- Job: the vessel of a half-litre lab media bottle. Holds 500 mL at a visible full mark, plus 80 mL of headspace, and shows every 100 mL to within 5%.
- Datum: top of the rim, heights measured down.
- Screw cap: 45 x 4 mm round thread, root 42.3, starting 4 mm down; bore 30 ±0.1, straight where the cap seals, to 3.5 mm down; flat rim from 32.6 to 35.6 mm across, where the cap stops; nothing wider than the thread for 24 mm.
- Snap-on pouring ring outside the rim: bore 37.1 mm at 1.3 down, inner bead 36.6 at 2.6 down, foot at 3.9. It should sit with 0.15 mm grip a side.
- A soft skin, 1 mm thick, bonds to the outside below the neck.
- Room: 98 mm across, 196 mm high.
- Loads: 660 N from the cap onto the rim; knocks; stands on a 10° slope.
- 10 to 80 °C, steam at 121 °C; water, media, ethanol.
- 50,000 a year.

Steam and hot filling call for low expansion, so the glass is borosilicate 3.3, blown in a split iron mould and annealed. Blowing wants an even wall and round corners: 3 mm in the wall, 4.5 mm in the base, an 11 mm heel radius.

The body is 86 mm across and 176 mm high. Inside it is 80 mm, so 100 mL takes 20 mm of height and a printed scale fits the straight wall. Without one the bottle shows only full, so enamel lines for 100, 200, 300 and 400 mL are fired on 26.5, 46.5, 66.5 and 86.5 mm up; the heel and the pushed-up base allowed for, they stand at about 103, 203, 304 and 404 mL, within 3%. They go on before the skin, which couldn't stand the firing and has to be clear for them to be read. Enamel has no shape in the model, so a comment there gives the heights. A bead 107.5 mm up marks full, at about 507 mL; some 110 mL remains above it. The base is pushed up 2 mm, so the bottle stands on a ring reaching 32 mm radius and doesn't rock.

The bore is tooled hot to 30 mm and runs straight to a 0.5 mm round at the mouth, because the cap seals there. Outside the rim, a 37.4 mm crest above a 36.9 mm groove gives the ring its 0.15 mm of grip. A 50 mm collar begins 24 mm down.

The model, in OpenSCAD:

```openscad
// Bottle. Heights run up from the standing ring, at z = 0; the brief's datum, the top of the rim, is at z = HEIGHT.
// Scale, not modelled: enamel lines fired on the wall before the skin, at z = 26.5 (100 mL), 46.5 (200), 66.5 (300) and 86.5 (400).

$fn = 180;

THREAD_D = 45;
THREAD_ROOT_D = 42.3;
BODY_R = 43;
HEIGHT = 176;
WALL = 3;
BASE = 4.5;
// concave base inside the standing ring
PUSH_UP = 2;
PUSH_UP_R = 14;
STAND_R = 28;
HEEL = 11;
SHOULDER_Z = 101;
// marks full capacity
BEAD_R = 40.2;
BEAD_Z = 107.5;
BEAD_H = 4;
WAIST_R = 21;
WAIST_Z = 140.5;
COLLAR_R = 25;
COLLAR_H = 5.5;
// GL45: rim to collar, and bore, which is tooled hot to +-0.1 and straight up to the rim
NECK_CLEAR = 24;
BORE_D = 30;
THREAD_LENGTH = 13;
// the seat of the pouring ring, above the thread
RIM_D = 37.4;
RIM_H = 4;
RIM_ROUND = 0.5;
// depth of its groove, and height of each ramp: lead-in, catch and run-out
CATCH = 0.25;
RAMP_H = 1.3;
COLLAR_TOP = HEIGHT - NECK_CLEAR;
COLLAR_Z = COLLAR_TOP - COLLAR_H;
THREAD_TOP = HEIGHT - RIM_H;
THREAD_END = THREAD_TOP - THREAD_LENGTH;
GLASS_OUTSIDE = [
    [0, PUSH_UP], [PUSH_UP_R, PUSH_UP, 10], [STAND_R, 0, 20],  // base
    [BODY_R, 0, HEEL], [BODY_R, SHOULDER_Z, 22],  // wall
    [BEAD_R, BEAD_Z, 5], [BEAD_R - 0.5, BEAD_Z + BEAD_H, 10],  // capacity bead
    [WAIST_R, WAIST_Z, 10],  // shoulder
    [WAIST_R, COLLAR_Z - 1, 2], [COLLAR_R, COLLAR_Z + 1.5, 2.5], [COLLAR_R, COLLAR_TOP, 2],  // collar
    [THREAD_ROOT_D / 2, COLLAR_TOP, 1], [THREAD_ROOT_D / 2, THREAD_END - 2, 2],  // neck
    [THREAD_D / 2, THREAD_END], [THREAD_D / 2, THREAD_TOP],  // thread
    [RIM_D / 2 - 0.1, THREAD_TOP, 0.3], [RIM_D / 2 - CATCH, HEIGHT - 2 * RAMP_H, 1],  // ring groove
    [RIM_D / 2, HEIGHT - RAMP_H, 1], [RIM_D / 2 - CATCH, HEIGHT, 0.3], [0, HEIGHT],  // rim
];
GLASS_ROOM = [
    [0, BASE + PUSH_UP], [PUSH_UP_R, BASE + PUSH_UP, 10 + BASE], [STAND_R, BASE, 20 - BASE],  // floor
    [BODY_R - WALL, BASE, HEEL - 1], [BODY_R - WALL, SHOULDER_Z - 0.5, 22 - WALL],  // wall
    [BEAD_R - WALL, BEAD_Z - 0.5, 5 + WALL], [BEAD_R - 0.5 - WALL, BEAD_Z + BEAD_H - 1, 10 - WALL],  // capacity bead
    [WAIST_R - WALL - 0.5, WAIST_Z - 0.5, 12], [BORE_D / 2, COLLAR_TOP, 20],  // shoulder
    [BORE_D / 2, HEIGHT, RIM_ROUND],  // bore and mouth
    [BORE_D / 2 + 2, HEIGHT], [BORE_D / 2 + 2, HEIGHT + 1], [0, HEIGHT + 1],
];

function xy(corner) = [corner[0], corner[1]];
function unit(v) = v / norm(v);

// Points of the arc of radius r that rounds corner p between its neighbours a and b.
function round_corner(a, p, b, r) =
    let (
        u = unit(a - p),
        v = unit(b - p),
        half = acos(u * v) / 2,
        centre = p + unit(u + v) * r / sin(half),
        start = p + u * r / tan(half) - centre,
        from = atan2(start[1], start[0]),
        sweep = (180 - 2 * half) * sign(cross(-u, v)),
        steps = max(4, ceil(abs(sweep) * $fn / 360))
    )
    [for (i = [0:steps]) centre + r * [cos(from + sweep * i / steps), sin(from + sweep * i / steps)]];

// A face from [r, z] corners; a third number rounds that corner.
module half_section(corners) {
    n = len(corners);
    polygon([
        for (i = [0:n - 1])
            let (p = xy(corners[i]))
            each len(corners[i]) == 3
                ? round_corner(xy(corners[(i + n - 1) % n]), p, xy(corners[(i + 1) % n]), corners[i][2])
                : [p]
    ]);
}

module bottle() {
    rotate_extrude()
        difference() {
            half_section(GLASS_OUTSIDE);
            half_section(GLASS_ROOM);
        }
}

bottle();
```
